- A plastic latch arm on a cable coupler is held slightly bent by its panel for years, at up to 60 °C. This part backs the arm so that creep cannot slacken it.
- Datum: the coupler's flat roof on its centre line, at the body's joint; mm.
- Latch foot: sits on the roof from 6 to 11.5 rearward. Its underside has a groove 4.7 wide and 0.2 deep, and an eye from 9.6 to 10.7 rearward, 1.7 high.
- Arm: its underside is 1.9 up at 8.5 forward, and goes down there by 1.4 at full stroke.
- The roof ahead of the joint is raised by 0.4, falling to 0.25 at 8.5 forward. It has a clear recess 5.3 wide, 3.3 long, whose floor is level with the datum.
- It should add only a few newtons to the finger's force.
- 300,000 a year.

Steel does not creep at 60 °C, so this is a tongue of stainless 301, stamped in a progressive die. It is 4.5 wide and 0.2 thick, which fills the groove flush.

The tail lies under the foot and turns up into the eye at 10.5, so it cannot slide out. From a kink 0.3 behind the joint the tongue rises to the arm's underside at 8.5 forward. Pushed down, it bears on the roof at the kink. With E × I = 190,000 × 0.003 = 570, its rate is 570 / (8.8² × (8.8/3 + 5.7/4)) = 1.7 N/mm, or 2.4 N over the 1.4 stroke. That adds 2.4 × 8.8 / 0.03 = 700 MPa. At full stroke the tip's underside is still 1.9 − 1.4 − 0.2 = 0.3 up, 0.05 clear of the raised roof there.

It is bent further than it sits, to press on the arm at rest: before it is fitted, its tip must stand 0.4 higher than drawn. This preload is 0.4 × 1.7 = 0.7 N and 200 MPa, which makes 3 N and 900 MPa at full stroke. So the strip must be full-hard, with a proof stress of at least 965 MPa. The tongue comes closest to the raised roof at the recess's front end, 3.3 forward. Its underside there is 0.86 up before it is fitted and goes down by 0.28 × 1.8 = 0.50, to 0.36, while the roof is 0.34 up. Tolerances may thus let it touch at the end of the stroke: an overlap of 0.05 would add 1 N at the tip, but lower the stress at the kink. Bends have an inside radius of 0.8, four times the thickness. A small slot lies near the tip.

CAD program (CadQuery, mm):

```python
"""Latch spring, drawn as it sits under the arm at rest, not as it leaves the die."""

from math import atan2, cos, radians, sin, tan
import cadquery as cq

EDGE_R = 0.3
ARM_T = 1.2
ARM_TIP = (-9.8, 3.15)
ARM_RISE = 2
TOOTH_Z = 4
TONGUE_W, TONGUE_T, TONGUE_R = 4.5, 0.2, 0.8
TONGUE_TIP_Y, TONGUE_KINK_Y, TONGUE_END = -8.5, 0.3, (10.5, 1.6)
TONGUE_SLOT, TONGUE_SLOT_Y = (1.8, 1.6), -6.7


def arm_top(y):
    return ARM_TIP[1] - (y - ARM_TIP[0]) * tan(radians(ARM_RISE))


def arm_under(y):
    return arm_top(y) - ARM_T


def tongue_path():
    """Tip, kink, heel and hook end."""
    middle = TONGUE_T / 2
    return [(TONGUE_TIP_Y, arm_under(TONGUE_TIP_Y) - middle), (TONGUE_KINK_Y, middle), (TONGUE_END[0], middle), TONGUE_END]


def tongue_side(offset):
    """Corners of one face of the strip, at an offset from its middle line (positive is inside the bends)."""
    tip, kink, heel, end = tongue_path()
    slope = atan2(tip[1] - kink[1], kink[0] - tip[0])
    return [
        (tip[0] + offset * sin(slope), tip[1] + offset * cos(slope)),
        (kink[0] + offset * tan(slope / 2), kink[1] + offset),
        (heel[0] - offset, heel[1] + offset),
        (end[0] - offset, end[1]),
    ]


def bend_edges(side):
    """Selector for the kink and heel edges of one face of the strip."""
    kink, heel = side[1:3]
    return cq.selectors.NearestToPointSelector((0, *kink)) + cq.selectors.NearestToPointSelector((0, *heel))


inside = tongue_side(TONGUE_T / 2)
outside = tongue_side(-TONGUE_T / 2)

spring = (
    cq.Workplane("YZ")
    .polyline(outside + inside[::-1])
    .close()
    .extrude(TONGUE_W / 2, both=True)
    .edges(bend_edges(inside))
    .fillet(TONGUE_R)
    .edges(bend_edges(outside))
    .fillet(TONGUE_R + TONGUE_T)
)

slot = (
    cq.Workplane("XY")
    .center(0, TONGUE_SLOT_Y)
    .rect(*TONGUE_SLOT)
    .extrude(TOOTH_Z)
    .edges("|Z")
    .fillet(EDGE_R)
)

result = spring.cut(slot)
```
